A press brake weighs about 3.7 t with its oil and stands on four levelling screws. This part carries one of the screws beside the frame.

- It joins the outer face of an upright side plate, 20 mm thick, whose lower edge is 15 mm above the floor.
- The screw is an upright M20 with a 30 mm hexagon head on top. A ring spanner must be able to turn it beside the plate.
- The screw stands on a loose floor disc, 64 mm across and 13 mm high, which the part must not touch.
- On an uneven floor two of the four screws can carry everything: 3,700 x 9.81 / 2 = 18 kN each. The pressing force stays inside the frame.
- Dust and scale lie on the floor.
- We need 800 a year.

The foot is a bracket that takes 18 kN beside the plate, so I make it a solid block: 80 x 50 mm flat bar in S235, sawn 95 mm long and welded to the side plate. A block needs no ribs.

The thread's axis is 35 mm from the plate. The screw head's corners reach 17 mm from the axis, which leaves nearly 18 mm for the spanner. At the plate the load bends the block with 18,000 x 35 / (95 x 50² / 6) = 16 N/mm², which is low for mild steel.

The M20 thread runs through the full 50 mm, two and a half diameters, and so keeps the long screw upright. The underside lies level with the plate's lower edge, 2 mm above the floor disc. The two outer upright corners have 8 mm chamfers.

The model, in build123d:

```python
"""Foot. Origin on the thread's axis, in the underside, 15 mm above the floor; +x points away from the side plate."""

import math
from build123d import *

FOOT_W = 80
FOOT_L = 95
FOOT_T = 50
FOOT_CHAMFER = 8
FOOT_SCREW_OUT = 35
Z = Vector(0, 0, 1)
O = (0, 0, 0)
CUT = Mode.SUBTRACT


def facing(at, way, across=None):
    """A place whose z points along way."""
    return Plane(at, x_dir=across, z_dir=way).location


def both(half):
    return (-half, half)


def oblong(us, vs, r=0):
    return [(us[0], vs[0], r), (us[1], vs[0], r), (us[1], vs[1], r), (us[0], vs[1], r)]


def rounded_path(points, radii, closed):
    """Straight lines through points, with an arc at each corner that has a radius."""
    ends, arcs = [], []
    for k, (p, r) in enumerate(zip(points, radii)):
        if not r:
            ends.append((p, p))
            arcs.append([])
            continue
        back, on = (points[k - 1] - p).normalized(), (points[(k + 1) % len(points)] - p).normalized()
        half = math.acos(back.dot(on)) / 2
        ends.append((p + back * (r / math.tan(half)), p + on * (r / math.tan(half))))
        arcs.append([Edge.make_three_point_arc(ends[k][0], p + (back + on).normalized() * (r / math.sin(half) - r), ends[k][1])])
    edges = []
    for k in range(len(points) - (not closed)):
        a, b = ends[k][1], ends[(k + 1) % len(points)][0]
        edges += arcs[k] + ([Edge.make_line(a, b)] if (b - a).length > 1e-6 else [])
    return Wire(edges)


def outline(spots):
    """A sketch from corners (u, v) or (u, v, radius)."""
    return Face(rounded_path([Vector(*s[:2]) for s in spots], [s[2] if len(s) > 2 else 0 for s in spots], True))


def prism(plane, spots, span, mode=Mode.ADD):
    extrude(plane.offset(span[0]) * outline(spots), span[1] - span[0], dir=plane.z_dir, mode=mode)


def along_z(spots, span, mode=Mode.ADD):
    """Extrudes an (x, y) outline."""
    prism(Plane.XY, spots, span, mode)


def block(xs, ys, zs, mode=Mode.ADD):
    along_z(oblong(xs, ys), sorted(zs), mode)


def bosses(points, way, d, length, mode=Mode.ADD):
    with Locations(*[facing(p, way) for p in points]):
        Cylinder(d / 2, length, align=(Align.CENTER, Align.CENTER, Align.MIN), mode=mode)


def drill(points, way, d, depth):
    bosses(points, way, d, depth, CUT)


with BuildPart() as part:
    block((-FOOT_SCREW_OUT, FOOT_W - FOOT_SCREW_OUT), both(FOOT_L / 2), (0, FOOT_T))
    chamfer(part.edges().filter_by(Axis.Z).group_by(Axis.X)[-1], FOOT_CHAMFER)
    drill([O], Z, 20, FOOT_T)

result = part.part
```
